We need a lever that a temperature knob's pinion swings, and that pushes and pulls one heater cable. Heights are rearward from the housing's back plate; angles are anticlockwise about the lever's pivot, seen from the rear.

- Post: 14.4 mm across at the plate, drafted 0.6 degrees, 11.5 mm high. It is hollow, with a lip at the top from 9.5 to 11.5 mm round a 7.6 mm hole.
- Pinion: 13 teeth, module 1, 20 degrees, shifted by +0.3, tapering rearward by 0.6 degrees a side. Its axis is 21 mm from the pivot at 244.5 degrees, and its teeth stand from 1 to 11 mm. In mid travel one tooth points straight away from the pivot. It turns 240 degrees, and the lever must turn 56 to 58 degrees the same way.
- Cable pin: 40 mm out, at 237 degrees in mid travel. Shank 3.4 mm, head 4.5 x 1.2 mm, ferrule 1.8 mm, core at 18 mm height, leaving to the right.

The cable drags with 20 N, and reaches 100 N if the flap jams. The lever must go on without tools or loose fasteners. Yearly need: 150,000.

Turning the same way as the pinion, with axes only 21 mm apart, means inside teeth: 55 on the full circle give 240 x 13/55 = 56.7 degrees. I need only an arc of them, so the lever is an open fan with 13 tooth gaps, a rim and two spokes.

A jammed flap loads the teeth with 100 x 40/27.5 = 145 N, which over 9 mm of shared face is 16 N per mm. PA6 with 30% glass carries that. The teeth taper against the pinion's taper, which leaves about 0.2 mm of backlash along the whole face.

The cable arm is a channel raised above the fan, with a keyhole fork 3 mm thick at its end and free room under it for the core.

Three hooks inside the hub snap under the post's lip. Each is 1.3 mm thick and 10.7 mm long to its barb. The barb overlaps the lip by 0.5 mm in its middle, but it is flat and 2.8 mm wide, so its corners meet the round hole first and the hook bends 0.77 mm: 1.5 x 1.3 x 0.77 / 10.7² = 1.3% strain. PA6 with 30% glass takes about 2% in a snap that is made once. Slots in the hub's cap let blades of the mould form the barbs.

The part in CadQuery (millimetres):

```python
"""Black lever."""

from math import acos, cos, degrees, pi, radians, sin, tan
import cadquery as cq


def polar(r, angle, about=(0, 0)):
    return (about[0] + r * cos(radians(angle)), about[1] + r * sin(radians(angle)))


def box(x0, y0, x1, y1):
    return [(x0, y0), (x1, y0), (x1, y1), (x0, y1)]


WALL, RIB, DRAFT, PLAY, BARB = 2, 1.6, 0.6, 0.2, 0.5
SLOPE = tan(radians(DRAFT))
MODULE, PRESSURE, SHIFT = 1, 20, 0.3
BLACK_TEETH = 55
BLACK_ROOT = MODULE * (BLACK_TEETH / 2 + 1.25 + SHIFT)
BLACK_LINE = 64.5  # from the pinion to the lever's pivot
HUB_R, FORK_T, BLACK_ARM, BLACK_ANGLE = 9.2, 3, 40, 237
POST_R = 7.2
LIP_Z = 9.5
LIP_R = 3.8
BLACK_FACE, FAN_Z, FAN_T, FAN_R, FAN_SPAN, WEB_R, WAIST, WAIST_R = 22, 11.5, 9.5, 31.3, (184.5, 311), 16, (17, -10), 5.2
BLACK_HALF = [(0.9, 9.1), (BLACK_ARM, 5.4), (BLACK_ARM + 2.3, 4.6), (BLACK_ARM + 3.6, 2.2)]
BLACK_TIP, HUB_SLOT = [(28.5, -9), (32.5, 9)], (3.2, 5.3, -38, 38)
PIN_D = 4.5
SHANK_D = 3.4
HEAD_H = 1.2
SLOT_W = 2.2


def prism(outline, z0, z1, draft=DRAFT):
    """A convex list of corners, extruded from z0 to z1; it narrows by the draft."""
    return cq.Workplane("XY", origin=(0, 0, z0)).polyline(outline).close().extrude(z1 - z0, taper=draft)


def peg(r, z0, z1, at=(0, 0), draft=DRAFT):
    """A drafted round boss or core pin, of radius r at z0; a negative draft widens it."""
    height = abs(z1 - z0)
    cone = cq.Solid.makeCone(
        r, r - height * tan(radians(draft)), height, cq.Vector(*at, z0), cq.Vector(0, 0, z1 - z0)
    )
    return cq.Workplane(obj=cone)


def band(r0, r1, start, end, z0, z1):
    """The space between two arcs, from z0 to z1."""
    middle = (start + end) / 2
    return (
        cq.Workplane("XY", origin=(0, 0, z0))
        .moveTo(*polar(r0, start))
        .lineTo(*polar(r1, start))
        .threePointArc(polar(r1, middle), polar(r1, end))
        .lineTo(*polar(r0, end))
        .threePointArc(polar(r0, middle), polar(r0, start))
        .close()
        .extrude(z1 - z0)
    )


def tooth(teeth, shift, root, tip, z0, z1):
    """One involute tooth on the x axis, as a cutter between two round flanks; it widens by the draft."""
    angle = radians(PRESSURE)
    base = MODULE * teeth / 2 * cos(angle)

    def flank(r):
        roll = acos(min(base / r, 1))
        return polar(r, degrees((pi / 2 + 2 * shift * tan(angle)) / teeth + tan(angle) - angle - tan(roll) + roll))

    low = max(root, base)
    arc = cq.Edge.makeThreePointArc(*[cq.Vector(*flank(r)) for r in (low, (low + tip) / 2, tip)])
    x, y, _ = arc.arcCenter().toTuple()
    r = arc.radius()
    return peg(r, z0, z1, (x, y), -DRAFT).intersect(peg(r, z0, z1, (x, -y), -DRAFT))


start, end = FAN_SPAN


def fan(z1):
    """The rim and its two spokes, from FAN_Z to z1."""
    sector = [(0, 0), polar(2 * FAN_R, start), polar(2 * FAN_R, (start + end) / 2), polar(2 * FAN_R, end)]
    rim = prism(sector, FAN_Z, z1).cut(peg(BLACK_ROOT, FAN_Z, z1, draft=-DRAFT))
    # the first spoke's outer side runs on past the rim, which trims it
    (x0, y0), (x1, y1) = polar(8.8, 118), polar(FAN_R - 0.1, start)
    beyond = (x1 + 0.1 * (x1 - x0), y1 + 0.1 * (y1 - y0))
    first = [beyond, polar(BLACK_ROOT + 0.5, start + 4.5), polar(6.4, 125), (x0, y0)]
    second = [polar(FAN_R - 0.1, end), polar(7, end), polar(7, end - 19), polar(FAN_R - 0.5, end - 4.2)]
    return (
        rim.union(prism(first, FAN_Z, z1))
        .union(prism(second, FAN_Z, z1))
        .intersect(peg(FAN_R, FAN_Z, z1))
    )


pitch, mesh, cap = 360 / BLACK_TEETH, 180 + BLACK_LINE, BLACK_FACE - WALL

# open fan: a rim and two spokes, and a web round the hub that clears the pinion
web = (
    cq.Workplane("XY", origin=(0, 0, FAN_Z))
    .moveTo(0, 0)
    .lineTo(*polar(8, 125))
    .lineTo(*polar(WEB_R, start - 13.5))
    .threePointArc(polar(WEB_R, (start - 13.5 + end - 3) / 2), polar(WEB_R, end - 3))
    .close()
    .extrude(RIB)
)

# inner teeth
bottom = FAN_Z - FAN_T
teeth = band(BLACK_ROOT - 3 * MODULE, BLACK_ROOT + 0.5, mesh - 6 * pitch, mesh + 6 * pitch, FAN_Z, bottom)
teeth = teeth.cut(peg(BLACK_ROOT - 2.15 * MODULE, FAN_Z, bottom, draft=-DRAFT))
gap = tooth(BLACK_TEETH, SHIFT, BLACK_ROOT - 2.3 * MODULE, BLACK_ROOT + 0.01, FAN_Z, bottom)
for i in range(-6, 7):
    teeth = teeth.cut(gap.rotate((0, 0, 0), (0, 0, 1), mesh + i * pitch))

# arm: a channel with a waist, drawn along x
outline = [(a, -b) for a, b in BLACK_HALF] + BLACK_HALF[::-1]
floor = FAN_Z + WALL
arm = (
    prism(outline, FAN_Z, BLACK_FACE)
    .union(peg(HUB_R, FAN_Z, BLACK_FACE))
    .cut(peg(WAIST_R, FAN_Z, BLACK_FACE, WAIST, -DRAFT))
    .union(peg(HUB_R, FAN_Z, PLAY))
)
channel = (
    cq.Workplane("XY", origin=(0, 0, BLACK_FACE))
    .polyline(outline)
    .close()
    .offset2D(-RIB, "intersection")
    .extrude(floor - BLACK_FACE, taper=DRAFT)
    .intersect(prism([(0, -9), *BLACK_TIP, (0, 9)], BLACK_FACE, floor))
    .cut(peg(HUB_R + PLAY, BLACK_FACE, floor, draft=-DRAFT))
    .cut(peg(WAIST_R + RIB, BLACK_FACE, floor, WAIST, -DRAFT))
)
# room under the fork for the cable pin's shank and core
relief = prism(box(BLACK_ARM - 7, -HUB_R, BLACK_ARM + 8, HUB_R), FAN_Z, BLACK_FACE - FORK_T)
# the eye for a cable pin's shank, with a slot that only the core passes, and the recess for its head
eye = (
    cq.Workplane("XY", origin=(BLACK_ARM, 0, BLACK_FACE))
    .circle(SHANK_D / 2 + 0.1)
    .extrude(-FORK_T)
    .moveTo(3.5, 0)
    .rect(7, SLOT_W)
    .extrude(-FORK_T)
    .moveTo(0, 0)
    .circle(PIN_D / 2 + 0.7)
    .extrude(-(HEAD_H + 0.1))
)
arm = arm.cut(channel).cut(relief).cut(eye).rotate((0, 0, 0), (0, 0, 1), BLACK_ANGLE)

# the lever's running fit on its post
lever = (
    fan(bottom)
    .union(fan(FAN_Z + RIB))
    .union(web)
    .union(teeth)
    .union(arm)
    .cut(peg(POST_R + 0.12, PLAY, cap))
)

# three slots in the hub; under them three hooks that snap under the post's lip
z, r = LIP_Z - PLAY, HUB_SLOT[0]
section = [
    (r - 1.3, cap),
    (r, cap),
    (r + 0.1, z),
    (LIP_R + BARB, z),
    (LIP_R + BARB, z - 0.6),
    (r - 0.1, z - 2.8),
    (r - 1.1, z - 2.8),
]
half = 1.3 + SLOPE * BLACK_FACE
sides = (
    cq.Workplane("XZ")
    .polyline([(-1.3, 0), (1.3, 0), (half, BLACK_FACE), (-half, BLACK_FACE)])
    .close()
    .extrude(10, both=True)
)
hook = cq.Workplane("YZ").polyline(section).close().extrude(3, both=True).intersect(sides)
for angle in (BLACK_ANGLE, BLACK_ANGLE + 120, BLACK_ANGLE + 240):
    r0, r1, a0, a1 = HUB_SLOT
    lever = lever.cut(band(r0, r1, angle + a0, angle + a1, BLACK_FACE, cap))
for angle in (BLACK_ANGLE, BLACK_ANGLE + 120, BLACK_ANGLE + 240):
    lever = lever.union(hook.rotate((0, 0, 0), (0, 0, 1), angle - 90))

result = lever
```
